We need the rigid body of a robotic mower's drive wheel; 40,000 a year, two on each machine.

All sizes are from the wheel's axis, with z = 0 at the middle of the tread and z positive outward. The steel hub has a flange 50 mm across with its face at z 2, a spigot 18 across that ends at z 5, and three M5 threads on a circle of 36. The motor mount's nose, 27 across, reaches out to z −15.4. A soft lugged tyre is moulded over your part: tread radius 107, 114 over the lugs, from z −22 to 22. A cap, 131 across, seats at z 16 and snaps in by a bead 132.4 across, just above its seat. Stay inside z 30.

The motor gives up to 6 N m. On rough ground one wheel may carry the whole mower, 105 N. Mud, wet grass and sun.

The tyre sets the material. A TPE of the right grade bonds to polypropylene when it is injected over it, so the body is PP and goes into a second mould for its tyre.

A 3 mm web lies on the hub's flange, centred by an 18.2 mm bore. Three 5.4 mm holes take the M5 screws, which share the torque at 6 / 0.018 / 3 = 111 N each. The rim is about 3 mm thick at a radius of 103.5, which leaves 3.5 mm of rubber under the tread. Its outer edge steps in, so the tyre wraps round the shoulder.

Twelve ribs, 1.4 mm thick at their edges, run from a ring round the flange to the rim on the hidden side. They carry the load from rim to web without a thick section.

The outer face dishes in to hold the cap. Six lips of radius 65.75, each 12 mm wide, catch the cap's bead by 0.45 mm; between them the wall stands clear of it, at a radius of 66.3. A lip all round would have to strip off the steel over 66.3 − 65.75 = 0.55 mm. With its underside square to the pull it would lock there or shear, and a 45° slope wouldn't free it: the cap's seat, 2 mm below, and the ribs behind hold the wall, so it can't spread. So a window goes through the seat under each lip, midway between two ribs. The hidden side's core reaches up through it and shapes the lip's underside at z 18; both halves of the mould then draw straight, and no slide is needed. The windows begin at a radius of 64.2 and the cap's 1.8 mm wall reaches in to 63.7, so it keeps the mud from the screws.

CAD program (CadQuery, mm):

```python
"""Wheel."""

import math
import cadquery as cq

WALL = 3
DRAFT = math.tan(math.radians(0.75))
RIM_R = 103.5
SIDEWALL_R = 93
TYRE_HALF = 22
CAP_R = 65.5
CAP_SEAT = 16
WEB_Z = 2
HUB_PILOT_D = 18
WHEEL_SCREW_R = 18
WHEEL_RIBS = 12
CAP_LIPS = 6


def turned(profile):
    """A body of revolution from corners (radius, height, corner radius)."""
    points = [cq.Vector(c[0], c[1]) for c in profile]
    outline = cq.Workplane("XZ").moveTo(points[0].x, points[0].y)
    for k, corner in enumerate(profile[1:], 1):
        if len(corner) < 3:
            outline = outline.lineTo(*corner)
            continue
        a = (points[k] - points[k - 1]).normalized()
        b = (points[(k + 1) % len(points)] - points[k]).normalized()
        reach = corner[2] * math.tan(a.getAngle(b) / 2)
        start, end = points[k] - a * reach, points[k] + b * reach
        outline = outline.lineTo(start.x, start.y).tangentArcPoint((end.x, end.y), relative=False)
    return outline.close().revolve(360, (0, 0), (0, 1))


def rib(a, b, root, tip, t=1.5):
    """A radial block from radius a to b that has its outline at the tip and widens toward its root."""
    spread = 2 * abs(tip - root) * DRAFT
    return (
        cq.Workplane("XY", origin=((a + b) / 2, 0, root))
        .rect(b - a + spread, t + spread)
        .workplane(offset=tip - root)
        .rect(b - a, t)
        .loft(ruled=True)
    )


def spun(body, count, start=0.0):
    solid = body.val()
    return cq.Workplane("XY").newObject(
        [solid.rotate(cq.Vector(0, 0, 0), cq.Vector(0, 0, 1), start + 360 * k / count) for k in range(count)]
    )


def wheel_underside():
    return [(RIM_R - 2.6, -TYRE_HALF), (RIM_R - 3.3, 15), (90, 15), (89.6, 21), (87.5, 23.8), (84, 24.3), (69.2, 22.9), (69, 13), (57.8, 13), (51.8, WEB_Z)]


def wheel_midwall(low):
    """The wheel's hollow side, from low up to the middle of its wall."""
    return turned([(0, low), (RIM_R - 1.5, low), (RIM_R - 1.5, 16), (91.2, 16), (90.9, 22), (87.6, 25.4), (68, 24.2), (67.8, 14), (57, 14), (51, WEB_Z + 1), (0, WEB_Z + 1)])


bore, top = HUB_PILOT_D / 2 + 0.1, WEB_Z + WALL
face = [(bore, top), (50, top, 2), (56, CAP_SEAT, 2), (CAP_R + 0.8, CAP_SEAT), (CAP_R + 0.9, 24.5), (68, 25.7, 2),
        (82, 27.4, 40), (89, 26.6, 3), (SIDEWALL_R - 0.5, TYRE_HALF), (SIDEWALL_R - 0.3, 18), (RIM_R - 0.3, 18), (RIM_R + 0.3, -TYRE_HALF)]
wheel = turned([*face, *wheel_underside(), (bore, WEB_Z)])

web = rib(27, RIM_R - 1.5, 25, -10, 1.4).intersect(wheel_midwall(-11))
wheel = wheel.union(turned([(26.2, WEB_Z + 1), (28.4, WEB_Z + 1), (28.2, -10), (26.4, -10)]))
wheel = wheel.union(spun(web, WHEEL_RIBS))

# lips over the cap's bead, midway between ribs; the hidden side's core shapes their undersides through windows in the seat
lip = rib(60, 70, CAP_SEAT, CAP_SEAT + 7, 12).intersect(
    turned([(CAP_R + 0.25, CAP_SEAT + 3), (CAP_R + 1.8, CAP_SEAT + 5.5), (CAP_R + 1.8, CAP_SEAT + 1), (CAP_R + 0.25, CAP_SEAT + 1)])
)
window = rib(60, 70, CAP_SEAT - 5, CAP_SEAT + 3, 14).intersect(
    turned([(CAP_R - 1.3, CAP_SEAT + 2), (CAP_R + 1, CAP_SEAT + 2), (CAP_R + 1.1, CAP_SEAT - 4), (CAP_R - 1.4, CAP_SEAT - 4)])
)
wheel = wheel.union(spun(lip, CAP_LIPS, 180 / WHEEL_RIBS))
for cutter in spun(window, CAP_LIPS, 180 / WHEEL_RIBS).vals():
    wheel = wheel.cut(cq.Workplane(obj=cutter))

screws = cq.Workplane("XY").polarArray(WHEEL_SCREW_R, 0, 360, 3).circle(2.7).extrude(top + 1)
result = wheel.cut(screws)
```
